This part closes the left side of a screw feeder's lower box, which holds mains parts, must be earthed and may open only with a tool. y runs back from the box's front, z up from its deck.
- The side to cover: y = 0 to 234, z = -97 to 0.
- Flanges with M3 threads touch its inner face at (6.5, -22.5), (6.5, -70.5), (50, -7), (197, -7), (50, -89) and (197, -89).
- A display, 42 x 38 mm around (73, -45), stands out through it. The display's board inside and a bezel outside are screwed to the same four M3 standoffs, at y = 43 and 120, z = -69 and -25.
- A toggle latch outside holds the hood down. Its M2.5 screws enter at y = 24.5, z = -10 and -20.5, with 2 mm free behind. Carried by its handle, the 110 N machine loads the latch with 110 x 155 / 213.5 = 80 N, upward.
- Yearly need: 1,200.

The neighbours that it is screwed to bring their own flanges, so the panel can stay flat: one laser-cut sheet of 1.5 mm DC01, powder-coated. Steel also makes it part of the earthed enclosure, bonded by toothed washers under two of its screws, and six M3 screws in 3.4 mm holes keep it shut to anyone without a tool.

The display's window is 43 x 39 mm, 0.5 mm clear of the screen all round. The four holes beside it serve bezel and board together, so one set of holes places both.

The latch pulls with 80 N, 40 N of shear for each screw. A thread cut in 1.5 mm sheet would have about three turns, so I press in M2.5 clinch nuts from inside. Their shank of 0.9 mm suits this sheet, and their 1.5 mm body fits the 2 mm of room behind.

The outline has 1 mm corners, and its edges are broken by 0.3 mm before coating, because powder runs thin on a sharp edge and hands touch this one.

The model, in build123d:

```python
"""Left panel."""

from build123d import *

CLEAR = {1.6: 1.8, 2: 2.4, 2.5: 2.9, 3: 3.4, 4: 4.5}  # clearance holes
CLINCH = {2.5: 4.2, 3: 4.2, 4: 5.4}
BOX_H = 97
DEPTH = 234
SHEET = 1.5
EDGE_BREAK = 0.3  # brushed onto the outline's edges, on both faces
BASE_SCREW_Z, DECK_SCREW_Z = -89, -7
SIDE_SCREW_Y = (50, 197)
RETURN_SCREWS = [(6.5, -70.5), (6.5, -22.5)]
BEZEL_AT = (81.5, -47)
BEZEL_SCREWS = [(BEZEL_AT[0] + y, BEZEL_AT[1] + z) for y in (-38.5, 38.5) for z in (-22, 22)]
SCREEN, SCREEN_AT = (42, 38), (73, -45)
LATCH_AT = (24.5, -3.5)
TOGGLE_LATCH_HX = [-6.5, -17]  # screw holes, from the lever's pivot
X = Vector(1, 0, 0)
Y = Vector(0, 1, 0)
Z = Vector(0, 0, 1)
CUT = Mode.SUBTRACT
UP = (Align.CENTER, Align.CENTER, Align.MIN)


def facing(at, way, x_dir=None):
    """The place at a point whose z runs along way."""
    return Location(Plane(origin=at, x_dir=x_dir, z_dir=way))


def across(axis, at=0):
    """The sketch plane across an axis: (y, z) for x, (x, z) for y, (x, y) for z."""
    return {"x": Plane.YZ.offset(at), "y": Plane.XZ.offset(-at), "z": Plane.XY.offset(at)}[axis]


def pull(sketch, axis, span, mode=Mode.ADD):
    extrude(sketch.sketch, amount=span[1] - span[0], dir={"x": X, "y": Y, "z": Z}[axis], mode=mode)


def slab(axis, span, us, vs, corner, mode=Mode.ADD):
    """A rectangle with round corners, along an axis."""
    with BuildSketch(across(axis, span[0])) as outline:
        with Locations((sum(us) / 2, sum(vs) / 2)):
            RectangleRounded(abs(us[1] - us[0]), abs(vs[1] - vs[0]), corner)
    pull(outline, axis, span, mode)


def rods(points, way, d, length, mode=Mode.ADD):
    with Locations(*[facing(p, way) for p in points]):
        Cylinder(d / 2, length, align=UP, mode=mode)


def drill(points, way, d, depth):
    rods(points, way, d, depth, CUT)


def about(middle, size):
    return middle - size / 2, middle + size / 2


SIDE_SCREWS = [*RETURN_SCREWS, *[(y, z) for z in (BASE_SCREW_Z, DECK_SCREW_Z) for y in SIDE_SCREW_Y]]


def break_edges(size):
    """Chamfers the last feature on both faces of a side sheet; with no size, it stays as the laser cuts it."""
    if size:
        chamfer(edges(Select.LAST).filter_by(Plane.YZ), size)


def side_sheet(edge):
    slab("x", (0, SHEET), (0, DEPTH), (-BOX_H, 0), 1)
    break_edges(edge)
    drill([(0, y, z) for y, z in SIDE_SCREWS], X, CLEAR[3], SHEET)


edge = EDGE_BREAK

with BuildPart() as panel:
    side_sheet(edge)
    slab("x", (0, SHEET), about(SCREEN_AT[0], SCREEN[0] + 1), about(SCREEN_AT[1], SCREEN[1] + 1), 1, CUT)
    drill([(0, y, z) for y, z in BEZEL_SCREWS], X, CLEAR[3], SHEET)
    drill([(0, LATCH_AT[0], LATCH_AT[1] + z) for z in TOGGLE_LATCH_HX], X, CLINCH[2.5], SHEET)

result = panel.part
```
